Cover the top of a rover's open body so that fuse and wiring can be seen through it. The datum is the body's middle; x runs along it.

- The body is 260 mm long and 184 mm wide over its side plates.
- Six spacers carry the cover at (±120, 0) and (±120, ±77). Each has a 7.5 mm round spigot, 3.3 mm long, that goes up into the cover and takes the fixing screw's force.
- A display hangs beneath on M3 screws at x = 51.5 and 106.5, y = ±46.5.
- A key switch sits at (81, 73): 12 mm round body with two flats 10.8 mm apart, facing ±x. It must not turn.
- A 0.5 kg instrument, 140 x 140 mm, stands beside the display, toward -x. A strapped foam pad over the battery lies 0.5 mm below the cover's middle.
- Outdoor use. The shop cuts sheet by laser.
- 20 a year.

It has to be clear, and the shop has a laser. Acrylic cuts with a clean edge, while polycarbonate, though tougher, chars. I take 3 mm sheet, which suits the 3.3 mm spigots and leaves 0.3 mm for a soft bed under the sheet.

The outline is 260 x 184 mm with 2 mm corners, flush with the body all round. The instrument's 5 N, placed in the middle of the 240 mm span, would bend a free sheet about 1 mm. The battery's pad meets it after 0.5 mm and also backs it up in a drop.

Acrylic cracks when screws squeeze it, so the six main holes are 7.8 mm, loose around the spigots. The display gets four 3.4 mm holes; its screws do bear on the sheet, so they are only lightly tightened. The key switch's hole is 12.2 mm with flats 11 mm apart, which keep its body from turning with the key. Between x = -115 and 48 there is no hole, which leaves the instrument a plain surface.

CAD program (CadQuery, mm):

```python
"""Lid."""

import cadquery as cq

SIDES = (-1, 1)
M3_CLEAR = 3.4
GRID = 20
COLUMNS = 13
PLATE_L = COLUMNS * GRID
PLATE_T = 2
END_X = (PLATE_L - GRID) / 2
BEAM_L = 180
INNER_Y = BEAM_L / 2
OUTER_Y = INNER_Y + PLATE_T
LID_T = 3
LID_R = 2
LID_SCREW_Y = 77
SPIGOT_D, SPIGOT_PLAY = 7.5, 0.3  # the spacers reach through the lid and take the screws' force off the acrylic
LID_SCREWS = [(e * END_X, k * LID_SCREW_Y) for e in SIDES for k in (-1, 0, 1)]
LCD_X = 79
LCD_HOLES = (55, 93)
LCD_SCREWS = [(LCD_X + i * LCD_HOLES[0] / 2, j * LCD_HOLES[1] / 2) for i in SIDES for j in SIDES]
KEY_AT = (81, 73)
KEY_D = 12
KEY_FLATS = 10.8
KEY_PLAY = 0.2


def key_section(play=0):
    return cq.Sketch().circle((KEY_D + play) / 2).rect(KEY_FLATS + play, 2 * KEY_D, mode="i")


key_hole = cq.Workplane("XY").placeSketch(key_section(KEY_PLAY)).extrude(LID_T).translate((*KEY_AT, 0))

lid = (
    cq.Workplane("XY")
    .box(PLATE_L, 2 * OUTER_Y, LID_T, centered=(True, True, False))
    .edges("|Z")
    .fillet(LID_R)
    .faces(">Z")
    .workplane(origin=(0, 0, LID_T))
    .pushPoints(LID_SCREWS)
    .hole(SPIGOT_D + SPIGOT_PLAY)
    .pushPoints(LCD_SCREWS)
    .hole(M3_CLEAR)
    .cut(key_hole)
)

result = lid
```
